This part is the rear leg of a folding camp chair and also holds up one end of its cloth backrest. From the floor, 6 mm rivets pass through it front to back at 100 mm (a low rail), 177.5 mm (a seat-frame pivot), 450 mm (a link) and 528 and 548 mm (the armrest); the neighbours are notched or moulded for 25 mm outside diameter, the foot cap has a 3 mm sole, and a plug for a 21 mm bore must seat at 809 mm. In a hard lean the cloth pulls 125 N rearward and 270 N sideways at 736 mm, outdoors and near the sea, and we need 100,000 a year.

Every joint lies on one vertical line, so a straight tube does the job and needs no bending: 25 x 2 mm 6061-T6, sawn to 806 mm to run from the cap's sole to the plug.

The sideways pull governs. From the backrest down to the link rivet, 270 N x 286 mm = 77 N m, which over 770 mm³ gives 100 MPa against a yield of 240. The five 6.2 mm holes run front to back, so they lie on the neutral axis for that pull and cost it almost nothing.

Having all holes in one plane also lets a single jig drill them, measured from the foot. The post is anodised after drilling, so the hole edges are covered against salt as well.

The model, in CadQuery:

```python
"""Back post."""

import cadquery as cq

TUBE_D = 25
WALL = 2  # leaves the 21 mm bore that the plug needs
POST_TOP = 809
TAIL_RIVET_Z = (528, 548)
RAIL_RIVET_Z = 100
PIVOT_Z = 177.5
LINK_Z = 450
HOLE_D = 6.2
SOLE = 3
TUBE_R = TUBE_D / 2
LEG_HOLES = (RAIL_RIVET_Z, PIVOT_Z, LINK_Z)


def cross_holes(places, y=0, reach=TUBE_D):
    """Rivet holes from front to back at (x, z), so far to each side of y."""
    return (
        cq.Workplane("XZ", origin=(0, y, 0))
        .pushPoints(places)
        .circle(HOLE_D / 2)
        .extrude(reach, both=True)
    )


post = (
    cq.Workplane("XY", origin=(0, 0, SOLE))
    .circle(TUBE_R)
    .circle(TUBE_R - WALL)
    .extrude(POST_TOP - SOLE)
    .cut(cross_holes([(0, z) for z in LEG_HOLES + TAIL_RIVET_Z]))
)

result = post
```
